Three small lamps on a circuit board must show through the roof of a cat toy, and this piece carries their light up to it. It goes up into a round well from below: the well's mouth narrows from 3.6 mm at its foot to 2.96 mm at 0.3 mm up, to lead the piece in; the bore stays 2.96 mm until 2 mm up, then tapers to 2.67 mm at 17.1 mm, and the sloping roof skin begins 17.3 mm up at its lowest side. The board lies 2.1 mm below the foot, and its lamps need the lowest 1 mm of that gap. The piece must stay put by itself, indoors, through knocks and drops; 200,000 are needed a year.

Light stays inside a clear rod only where air surrounds it, so the rod should touch its well as little as possible. I give it a root 3 mm across and 2 mm long. Its upper 1.7 mm, above the well's flared mouth, presses into the 2.96 mm bore and is the only length that grips. Above it the rod starts at 2.92 mm and tapers by 1° a side to 2.4 mm, faster than the well, so the air gap widens toward the top.

The rod ends 17.1 mm up, just short of the sloping skin. At the bottom, a flange 4.4 mm across and 1 mm thick stops it at the well's foot, gathers light over a wider area and leaves 1.1 mm above the board for the lamps.

It is moulded in clear PC from a polished cavity. The gate goes into the flange's edge, where its mark stays out of the light's way.

The model, in CadQuery:

```python
"""Light pipe."""

import math
import cadquery as cq

PRESS = 0.04
DRAFT = 1
LIGHT_FOOT = 22
PIPE_D, PIPE_GRIP, PIPE_TOP, PIPE_FLANGE_D, PIPE_FLANGE = 3, 2, 39.1, 4.4, 1


def make_light_pipe():
    """z = 0 on the well's foot. Only its root touches the well, so that the light stays in it."""
    top = PIPE_TOP - LIGHT_FOOT
    root_r = PIPE_D / 2 - PRESS
    tip_r = root_r - (top - PIPE_GRIP) * math.tan(math.radians(DRAFT))
    return (
        cq.Workplane("XZ")
        .polyline([
            (0, -PIPE_FLANGE),
            (PIPE_FLANGE_D / 2, -PIPE_FLANGE),
            (PIPE_FLANGE_D / 2, 0),
            (PIPE_D / 2, 0),
            (PIPE_D / 2, PIPE_GRIP),
            (root_r, PIPE_GRIP),
            (tip_r, top),
            (0, top),
        ])
        .close()
        .revolve(360, (0, 0, 0), (0, 1, 0))
    )


result = make_light_pipe()
```
